A fingertip touch sensor works by squeezing a light guide. Please design its cladding; a clear core and a 0.8 mm lid are poured in afterwards.

Datum: socket mouth x = 0, finger axis y = z = 0, pad side -z; mm. The finger is 18 wide and flat at z = -9. It curls 110° over the 45 mm from x = 6 to 51, about a strip at z = -6.85, and this must hardly affect the reading. A cloth sleeve fills the middle, so only the two lower corners are free.

The LED and photodiode, 3 in diameter, enter from x = -10 to -6.5 at y = ±7, z = -7.

In the fingertip, from x = 55 to 73, a pad plate grips the guide with a 3 mm square clip. The clip is centred on x = 65.4, y = 0, z = -3 and tilted 45° upward. The core is 1 square, 0.2 above the guide's middle. Ten a year.

Bending must not show in the signal, so I run the legs close to the strip's height: y = ±7.5, z = -7.5. That puts the core, at z = -7.3, 0.45 mm from the strip, and at 110° its length changes by only 0.45 × 1.92 / 45, about 2%.

The material is opaque silicone, cast as an open channel for the later pours. The guide is 3 mm square to fit the clip, with 1 mm walls and a 1.2 mm floor toward the pad. The legs lie flush with the finger's skin.

Beyond the bending length the legs run on 8 mm, turn up 45° and then turn inward, all at 4.5 mm radius. A straight cross run of 6 mm between the corners gives the clip a flat seat.

The ends are 4 mm across, square toward the skin and round toward the sleeve. Their 2.7 mm pockets grip the 3 mm optical parts by stretch.

The model, in FreeCAD:

```python
"""Finger bottom guide."""

import FreeCAD as App
import Part
from FreeCAD import Vector
import math

ROOT = 10  # length of rubber inside the socket
LEAD = 6  # straight length from the socket to the first band
BAND_PITCH = 3
ROOT_PLATE_T = 0.8
BANDS = 15
BOTTOM_Y, BOTTOM_Z = 7.5, -7.5
INSET = 0.5  # the ends lie so much further in, which keeps the lamps inside the root
GUIDE, CORE, LID = 3, 1, 0.8  # the lid is thinner than the floor
FUNNEL = 1.9  # the core widens to meet the lens
END, END_L = 4, 7
TOE_RUN, TOE_R, TOE_ANGLE, LOOP_R = 8, 4.5, 45, 4.5  # the bottom loop runs on and turns up into the pad plate's clip
LAMP_D = 3
LAMP_L = 4.3
POCKET_D, POCKET_L = LAMP_D - 0.3, LAMP_L - ROOT_PLATE_T  # stretch fit, 11% in the silicone

END_Y, END_Z = BOTTOM_Y - INSET, BOTTOM_Z + INSET
RIM = GUIDE / 2 - LID  # top of the channel, from the middle of the guide
TOE_X = LEAD + BANDS * BAND_PITCH + TOE_RUN


def band_x(bands):
    return LEAD + bands * BAND_PITCH


def guide_section(x, y, z):
    """The channel with its open groove, stood across X."""
    w, c = GUIDE / 2, CORE / 2
    points = [
        (-w, -w), (w, -w), (w, RIM), (c, RIM),
        (c, RIM - CORE), (-c, RIM - CORE), (-c, RIM), (-w, RIM), (-w, -w),
    ]
    return Part.Face(Part.makePolygon([Vector(x, y + u, z + v) for u, v in points]))


def end_section():
    """Round toward the sleeve; the bottom pair fills the digit's corners."""
    r = END / 2
    q = r * math.sqrt(0.5)
    top = Vector(-ROOT, END_Y, END_Z + r)
    inner = Vector(-ROOT, END_Y - r, END_Z)
    straight = Part.makePolygon([
        top,
        Vector(-ROOT, END_Y + r, END_Z + r),
        Vector(-ROOT, END_Y + r, END_Z - r),
        Vector(-ROOT, END_Y - r, END_Z - r),
        inner,
    ])
    arc = Part.Arc(inner, Vector(-ROOT, END_Y - q, END_Z + q), top).toShape()
    return Part.Face(Part.Wire(straight.Edges + [arc]))


def toe_frame():
    """The plane of the bottom loop."""
    turn = App.Placement(Vector(TOE_X, 0, BOTTOM_Z + TOE_R), App.Rotation(Vector(0, 1, 0), -TOE_ANGLE))
    return turn * App.Placement(Vector(0, 0, -TOE_R), App.Rotation())


def guide_loop():
    """Half the fold of the guide."""
    bend = guide_section(TOE_X, BOTTOM_Y, BOTTOM_Z).revolve(
        Vector(TOE_X, 0, BOTTOM_Z + TOE_R), Vector(0, -1, 0), TOE_ANGLE)
    flat = guide_section(0, BOTTOM_Y, 0)
    centre = Vector(0, BOTTOM_Y - LOOP_R, 0)
    corner = flat.revolve(centre, Vector(0, 0, -1), 90)
    bar = flat.rotated(centre, Vector(0, 0, -1), 90).extrude(Vector(0, LOOP_R - BOTTOM_Y, 0))
    toe = toe_frame().toMatrix()
    return [bend, corner.transformed(toe), bar.transformed(toe)]


def funnel():
    """From the lens to the leg, open at the top."""
    x1, x2 = POCKET_L - ROOT, END_L - ROOT
    z1, z2 = END_Z - FUNNEL / 2, BOTTOM_Z + RIM - CORE
    floor = Part.makePolygon([
        Vector(x1, END_Y - FUNNEL / 2, z1),
        Vector(x2, BOTTOM_Y - CORE / 2, z2),
        Vector(x2, BOTTOM_Y + CORE / 2, z2),
        Vector(x1, END_Y + FUNNEL / 2, z1),
        Vector(x1, END_Y - FUNNEL / 2, z1),
    ])
    return Part.Face(floor).extrude(Vector(0, 0, END))


def guide_channel():
    """Opaque silicone of lower index, with an open groove for the core and a pocket at each end."""
    end = end_section().extrude(Vector(END_L, 0, 0))
    pocket = Part.makeCylinder(POCKET_D / 2, POCKET_L, Vector(-ROOT, END_Y, END_Z), Vector(1, 0, 0))
    end = end.cut(funnel()).cut(pocket)
    leg_l = band_x(BANDS) + TOE_RUN + ROOT - END_L
    leg = guide_section(END_L - ROOT, BOTTOM_Y, BOTTOM_Z).extrude(Vector(leg_l, 0, 0))
    half = end.multiFuse([leg] + guide_loop())
    return half.fuse(half.mirror(Vector(0, 0, 0), Vector(0, 1, 0))).removeSplitter()


result = guide_channel()
Part.show(result)
```
